Carries the battery isolator of a mobile robot, under a hatch. Datum: a steel shelf's top face, at two M5 threads 90 mm apart; x points outward.
- The isolator is centred at x 62. Its base is 62 x 70 mm, with M4 fixing screws 84 mm apart, parallel to the M5 pair. With its knob it is 72 mm high.
- The hatch plate's underside is at height 107. The knob should end 5 to 10 mm below it.
- A removable side cover has a 3 mm flange from x 46 outward, just past the shelf's edge at x 43, with its underside level with the shelf's top face. It must slide off sideways with the isolator in place.
- The cover's wall stands at x 115.
- Hand force on the knob: 100 N down.
- 120 a year, dry.

The shelf ends at x 43 and the cover's flange lies beyond it, just where the isolator belongs, so the bracket stands inboard and reaches out over it. Two bends in 4 mm S235 make that step; it is laser cut, tumbled and zinc plated.

The seat is at 28 mm, which puts the knob's top at 100, 7 mm under the hatch plate. The riser stands at x 17 to 21, well clear of the flange at 46, and 24 mm stays free below the seat for the cover to slide out. The seat ends at x 96, short of the wall.

A 110 mm width spans both pairs of screws: 5.5 mm holes in the foot, M4 threads in the seat. Pressing with 100 N bends the seat at the riser with about 4.3 N·m, or 15 MPa, so the knob feels firm.

CAD program (CadQuery, mm):

```python
"""Isolator bracket. Steps up over the side cover's flange; x = 0 is at its foot screws, and x points inward here, so the seat lies at negative x."""

import cadquery as cq

CLEAR = {3: 3.4, 4: 4.5, 5: 5.5, 6: 6.6, 8: 9, 10: 11, 12: 13.5}
HATCH_AT = (-435, 185)
ISOLATOR_STEP = 28
ISOLATOR_SHEET = (110, 4)
ISOLATOR_FOOT = (-373, 45)
ISOLATOR_EAR = 42
SIDES = (-1, 1)

width, t = ISOLATOR_SHEET
reach = HATCH_AT[0] - ISOLATOR_FOOT[0]

# The section of a bent sheet: inner radius t, outer radius 2 * t
bracket = (
    cq.Workplane("XZ")
    .moveTo(reach - 34, ISOLATOR_STEP - t)
    .lineTo(-21 - t, ISOLATOR_STEP - t)
    .tangentArcPoint((t, -t))
    .lineTo(-21, 2 * t)
    .tangentArcPoint((2 * t, -2 * t))
    .lineTo(10, 0)
    .lineTo(10, t)
    .lineTo(-21 + 2 * t, t)
    .tangentArcPoint((-t, t))
    .lineTo(-21 + t, ISOLATOR_STEP - 2 * t)
    .tangentArcPoint((-2 * t, 2 * t))
    .lineTo(reach - 34, ISOLATOR_STEP)
    .close()
    .extrude(width / 2, both=True)
)

top = cq.Workplane("XY", origin=(0, 0, ISOLATOR_STEP))
bracket = (
    bracket.copyWorkplane(top)
    .pushPoints([(0, s * ISOLATOR_FOOT[1]) for s in SIDES])
    .hole(CLEAR[5])
)
bracket = (
    bracket.copyWorkplane(top)
    .pushPoints([(reach, s * ISOLATOR_EAR) for s in SIDES])
    .hole(4)
)

result = bracket
```
